Two posts carry each landing skid under an aircraft's tail boom. The boom is a box 120 mm high with 2 mm walls and a 25.5 mm hole through its top and bottom for each post; the wing's fitting sits on its top face, which must stay clear. A 10 mm tube with an M6 bolt crosses the boom 35 mm above its underside and must hold the post. Below, the post is glued into two plates in the skid, one directly under the boom and one whose lower face is 220.5 mm down. If the aircraft leans over, the skid's sole, 300 mm below the boom, takes 750 N sideways, shared by both posts. Four to an aircraft means 24 a year, used in mud and rain.

I saw the post from 25.4 × 2 mm tube of 6061-T6, which fits the boom's holes with 0.1 mm to spare and does not rust.

It is 340 mm long. The foot ends level with the lower plate, and the top stops 0.5 mm below the boom's upper face, so the wing fitting never sits on it. Passing through both walls gives the post a 120 mm grip.

Each post takes 375 N at 300 mm, or 113 N m at the boom's underside: 113,000 / 798 mm³ = 142 MPa. The cross hole is the weaker place, because it removes metal from the most loaded sides. At its height 80 N m remains, on about 408 mm³, which gives 196 MPa against a yield of about 275.

That hole is 10.1 mm, drilled 255.5 mm above the foot. The crossing tube then keeps the post from dropping or turning.

The model, in CadQuery:

```python
"""Skid post. z runs up from its foot, which lies 220.5 mm below the boom's underside; x runs across the aircraft."""

import cadquery as cq

BOOM_H = 120
POST_D = 25.4
POST_WALL = 2
CRUSH_D = 10
SKID_POSTS_Y = (300, 440)
TAIL_POSTS_Y = (2395, 2586)

BOOM_CROSS_BOLTS = [(y, -25) for y in SKID_POSTS_Y + TAIL_POSTS_Y]
SKID_POST_L = BOOM_H + 220
length = SKID_POST_L
bolt = SKID_POST_L - BOOM_H / 2 + 0.5 + BOOM_CROSS_BOLTS[0][1]

part = cq.Workplane("XY").circle(POST_D / 2).circle(POST_D / 2 - POST_WALL).extrude(length)
part = part.cut(
    cq.Workplane("YZ", origin=(0, 0, bolt)).circle((CRUSH_D + 0.1) / 2).extrude(POST_D, both=True)
)

result = part
```
